- Carries brake, drive board and heat block on the end of a robot joint's motor can.
- Datum: motor axis and can's end face; angles from x.
- Can: 56 across, spigot 29.96, 2.5 high. M3 threads at radius 21.5, at 30°, 150°, 270°; a 3 mm dowel at 210°, 2.5 high, sets the board's angle.
- Brake: 50 across, 1 N m, screwed through to the can.
- Board: four M3 pillars with 6 mm studs at radius 31, at ±35° and ±130°.
- Heat block: x ±15.5, y 21.5 to 32.5, notched for a plug 15 wide beyond y 28.2. M3 threads at (±11.5, 29) in its underside.
- Leads rise at radius 34, at 0°, 50°, 180° and -60°. The motor's leads rise through the notch at radius 31.5; power leads run down at radius 30.5, at 150° and 210°.
- Housing wall at radius 36.2.
- 600 a year.

Thickness comes first: 3 mm of S235 gives the pillars six turns of M3, and clears the 2.5 mm dowel so the brake lies flat. The plate is laser cut, bored and tapped on the mill, and zinc plated.

A 52 mm disc backs the brake. Its 30 mm bore centres on the can's spigot, and a 3.03 hole on the dowel fixes the angle. Turned over about the dowel, though, the plate fits spigot, dowel and screws just as well, and its wing then lies at -30° instead of 90°. So the laser engraves TOP on the brake's side, 4 mm high and 0.2 mm deep, between the bore and the wing. Its burr is rubbed off before plating, so the brake still lies flat. The three brake screws pass straight through to the can. At 1 N m they share only 47 N.

Four arms, 8.4 wide, reach out to the pillars at radius 31. There the studs pass 1.5 mm outside the can. Between the arms the leads rise freely.

A wing with the heat block's own outline lies under its whole foot, plug notch included, and takes the heat on towards the can.

The part in CadQuery (millimetres):

```python
"""Small brake plate."""

from math import cos, radians, sin
import cadquery as cq

PIN = 3
PIN_SLIDE = 0.03
PILLAR_ANGLES = (35, 130, -130, -35)
CLEAR = {3: 3.4}
MARK_DEPTH = 0.2
TOP_MARK = [  # the strokes of the word TOP: x, y, width, height
    (-3.4, 1.75, 2.4, 0.5), (-3.4, 0, 0.5, 4),
    (-0.95, 0, 0.5, 4), (0.95, 0, 0.5, 4), (0, 1.75, 2.4, 0.5), (0, -1.75, 2.4, 0.5),
    (2.45, 0, 0.5, 4), (3.4, 1.75, 2.4, 0.5), (3.4, 0, 2.4, 0.5), (4.35, 0.875, 0.5, 2.25)]

seal = 23
plate = 3
brake = 50
brake_pcd = 43
brake_screw = 3
pillar_r = 31
can_spigot = seal + 7

# bridge
half = 15.5
ys = (21.5, 32.5)
notch = (7.5, 28.2)
corner = 2.7
screw = (11.5, 29)


def polar(r, angle):
    return r * cos(radians(angle)), r * sin(radians(angle))


def pair(x, y):
    return [(-x, y), (x, y)]


def pillar_holes():
    return [polar(pillar_r, angle) for angle in PILLAR_ANGLES]


def brake_pin():
    """A dowel clocks the brake plate, and with it the board, to the motor can."""
    return polar(brake_pcd / 2, 210)


def bridge_wing():
    """The wing under the heat block, between the brake and the motor's plug."""
    gap = (
        cq.Workplane("XY")
        .center(0, notch[1] + 10)
        .rect(2 * notch[0], 20)
        .extrude(plate)
        .edges("|Z")
        .fillet(corner)
    )
    return (
        cq.Workplane("XY")
        .center(0, (ys[0] + ys[1]) / 2)
        .rect(2 * half, ys[1] - ys[0])
        .extrude(plate)
        .edges("|Z and >Y")
        .fillet(corner)
        .cut(gap)
    )


def brake_plate():
    part = cq.Workplane("XY").circle(brake / 2 + 1).extrude(plate).union(bridge_wing())
    for angle in PILLAR_ANGLES:
        arm = (
            cq.Workplane("XY")
            .transformed(rotate=(0, 0, angle))
            .center(pillar_r - 8, 0)
            .slot2D(16 + 8.4, 8.4)
            .extrude(plate)
        )
        part = part.union(arm)

    part = (
        part.cut(cq.Workplane("XY").circle(can_spigot / 2).extrude(plate))
        .cut(
            cq.Workplane("XY")
            .polarArray(brake_pcd / 2, 30, 360, 3)
            .circle(CLEAR[brake_screw] / 2)
            .extrude(plate)
        )
        .cut(cq.Workplane("XY").pushPoints(pillar_holes()).circle(3 / 2).extrude(plate))
        .cut(cq.Workplane("XY").pushPoints(pair(*screw)).circle(CLEAR[3] / 2).extrude(plate))
        .cut(cq.Workplane("XY").pushPoints([brake_pin()]).circle((PIN + PIN_SLIDE) / 2).extrude(plate))
    )

    # Engraved on the brake's side, as the plate also fits upside down
    for x, y, width, height in TOP_MARK:
        stroke = (
            cq.Workplane("XY", origin=(0, 0, plate))
            .center(x, y + (can_spigot + brake) / 4)
            .rect(width, height)
            .extrude(-MARK_DEPTH)
        )
        part = part.cut(stroke)
    return part


result = brake_plate()
```
